Before launch, a post under each wing keeps the aircraft level on its catapult. This arm carries the post out from the catapult's front stand. One each side, 60 a year.

Datum: the inner of two tapped M6 holes in the stand's rear face. The second is 34 mm further out, on a line that falls 5 degrees outboard; the arm follows that line. The stand is 20 mm thick there.

The post slides in a square sleeve, 30 mm across, standing at right angles to the line. Its near face is 489 mm from the datum, and the arm must be joined to it.

With one wing tank full, the other empty, and some wind, the post presses down with 100 N on the sleeve's centreline. It stands outdoors and is handled roughly.

A square tube suits this: it lies flat on the stand and presents a square end to the sleeve, where it can be welded all round. I take 25 × 2 mm 6061, sawn to 505 mm, which leaves 16 mm inboard of the first hole.

At the outer screw the load has a lever of 470 mm, so 47 N m bends the tube with 36 MPa. The two screws hold the arm over only 34 mm, with up to 1.5 kN each. That presses a 2 mm wall with 120 MPa, still half of yield.

Tightened across the hollow tube, the screws would crush it. So the rear wall has 10.2 mm holes, through which a bush slips in and bears on the inside of the front wall. The front wall has 6.6 mm holes, and only that wall is clamped against the stand. These holes all lie at mid-height, where bending is least, and are drilled in a jig to match the stand.

The arm falls towards the end that the weld shuts, so without a drain up to 0.17 l of the rain that enters at the open inner end would stay in the tube, where it can corrode or freeze. A 5 mm hole through both its top and bottom walls, 15 mm from the outer end, lets out all but a puddle 1 mm deep at the weld. The load hardly bends the tube there, with 3 N m, and so drilled, one arm still fits either side.

CAD program (build123d, mm):

```python
"""Support arm.

The origin is the middle of the tube's inner end: 16 mm inboard of the brief's datum, and 12.5 mm behind the stand's rear face.
x runs outboard along the arm, and y to the rear.
"""

import math
from build123d import *

def sin(degrees):
    return math.sin(math.radians(degrees))


def tan(degrees):
    return math.tan(math.radians(degrees))


clearance = {3: 3.4, 4: 4.5, 5: 5.5, 6: 6.6, 8: 9, 10: 11}
arm_bush = (10, 1.7)
bar_size = 25
bar_wall = 2
arm_reach = 505


def rounded(points, radii=0):
    """A closed outline on XY whose corners have these radii."""
    points = [Vector(*p) for p in points]
    radii = radii if isinstance(radii, (list, tuple)) else [radii] * len(points)
    corners = []
    for before, p, after, r in zip(points[-1:] + points, points, points[1:] + points[:1], radii):
        a, b = (before - p).normalized(), (after - p).normalized()
        half = a.get_angle(b) / 2
        corners.append((p + a * (r / tan(half)), p + (a + b).normalized() * (r / sin(half) - r), p + b * (r / tan(half))) if r else (p,))
    edges = []
    for this, following in zip(corners, corners[1:] + corners[:1]):
        edges += [Edge.make_three_point_arc(*this)] if len(this) == 3 else []
        edges.append(Edge.make_line(this[-1], following[0]))
    return Wire(edges)


def box_corners(x0, x1, y0, y1):
    return [(x0, y0), (x1, y0), (x1, y1), (x0, y1)]


def prism(face, plane, start, end):
    return Solid.extrude(plane.offset(start) * face, plane.z_dir * (end - start))


UPRIGHT = Location(Plane.XZ)
arm_holes = (16, 50)


def drill(places, d, depth):
    with Locations(*places):
        Hole(d / 2, depth)


def square_tube(size, wall, plane, start, end):
    return prism(Face(rounded(box_corners(-size / 2, size / 2, -size / 2, size / 2), wall), [rounded(box_corners(wall - size / 2, size / 2 - wall, wall - size / 2, size / 2 - wall))]), plane, start, end)


with BuildPart() as part:
    add(square_tube(bar_size, bar_wall, Plane.YZ, 0, arm_reach))
    drill([Pos(x, -bar_size / 2) * UPRIGHT for x in arm_holes], clearance[6], 2 * bar_wall)
    drill([Pos(x, bar_size / 2) * UPRIGHT for x in arm_holes], arm_bush[0] + 0.2, 2 * bar_wall)
    drill([Pos(arm_reach - 15, 0)], 5, bar_size)  # the drain, through top and bottom, as one arm fits either side

result = part.part
```
